- Throws a small hinged handle open when its catch lets go.
- Datum: the hinge axis, with the handle hanging down when shut.
- A 2.5 pin runs through the spring. The pocket round it is 4.3 across and 3.6 long.
- Fixed side: a face 4.8 behind the axis, from 4.8 to 8.2 below it.
- Moving side: the floor of a channel in the handle, 3.6 wide; with the handle shut it lies 3.1 ahead of the axis and runs down from it.
- The handle swings 55° and weighs up to 5 g, with its centre 25 from the axis. At least 2 N mm must remain when it is open.
- Closing must feel light: under 1 N from the spring at the handle's end, 53 away.
- 500 cycles, indoors; 200,000 a year.

The pocket leaves a ring 0.9 wide round the pin, so the wire has to be thin. I take 0.5 mm stainless spring wire, 301, coiled to 2.9 inside and 3.9 outside.

It has about 5.3 turns at a pitch of 0.55 and is 3.4 long. Closing winds it tighter: the inside shrinks to about 2.8 and still clears the pin.

The rate is E·I over the wire's working length, 568 / 62, or about 9 N mm per radian. Fitted with 25 degrees of wind, it gives 4 N mm with the handle open, against 1.2 for the handle's weight. Shut, at 80 degrees, it gives 13 N mm, which is 0.24 N at the handle's end. The wire then sees about 1,040 MPa, which suits spring wire but not soft wire.

The legs leave the coil straight, about 8 and 10 long. One rests on the fixed face and the other on the channel's floor. The model shows them as fitted with the handle open, 84 degrees apart. The spring must be coiled with its legs 109 degrees apart, which leaves the 25 degrees of wind; coiled as drawn, it would not push the open handle at all.

The model, in CadQuery:

```python
"""Lever spring as fitted with the handle open, wound by 25 degrees; not its free shape.

The origin is on the hinge axis, at the coil's middle; x runs rearward and y up.
"""

from math import asin, atan2, cos, degrees, radians, sin
import cadquery as cq

HINGE = (-22.6, 34.2)
HUB_R = 4.8
LEDGE_Y = -17.8
LEDGE_Z = HINGE[1] - HUB_R
OPEN = 55
FACE_Y = -27.2
SKIN = 1.5


def swung(pivot, dy, dz, angle):
    """The point (dy, dz) from a pivot, turned about it in the sense that shuts the lever."""
    c, s = cos(radians(angle)), sin(radians(angle))
    return pivot[0] + dy * c - dz * s, pivot[1] + dy * s + dz * c


LEVER_SPRING = dict(wire=0.5, radius=1.7, coils=5, pivot=HINGE, fixed=(LEDGE_Y - 0.23, LEDGE_Z - 1.8),
                    moving=swung(HINGE, FACE_Y + SKIN + 0.25 - HINGE[0], -10, -OPEN))
COIL_GAP = 0.05


def spring_path(wire, radius, coils, pivot, fixed, moving):
    """Fixed leg, coils about z, moving leg."""
    tips = [cq.Vector(*tip) - cq.Vector(*pivot) for tip in (fixed, moving)]
    first, last = (degrees(atan2(tip.y, tip.x) + s * asin(radius / tip.Length)) % 360 for tip, s in zip(tips, (-1, 1)))
    wound, pitch = 360 * coils + last - first + 180, wire + COIL_GAP
    rise = cq.Vector(0, 0, pitch * wound / 720)
    helix = cq.Wire.makeHelix(pitch, 2 * rise.z, radius, center=cq.Vector(0, 0, -rise.z))
    coil = helix.rotate(cq.Vector(0, 0, 0), cq.Vector(0, 0, 1), first + 90).Edges()[0]
    return cq.Wire.assembleEdges([
        cq.Edge.makeLine(tips[0] - rise, coil.startPoint()),
        coil,
        cq.Edge.makeLine(coil.endPoint(), tips[1] + rise),
    ])


path = spring_path(**LEVER_SPRING)
leg = path.Edges()[0]

result = (
    cq.Workplane(cq.Plane(origin=leg.startPoint(), normal=leg.tangentAt(0)))
    .circle(LEVER_SPRING["wire"] / 2)
    .sweep(cq.Workplane(obj=path), transition="transformed")
)
```
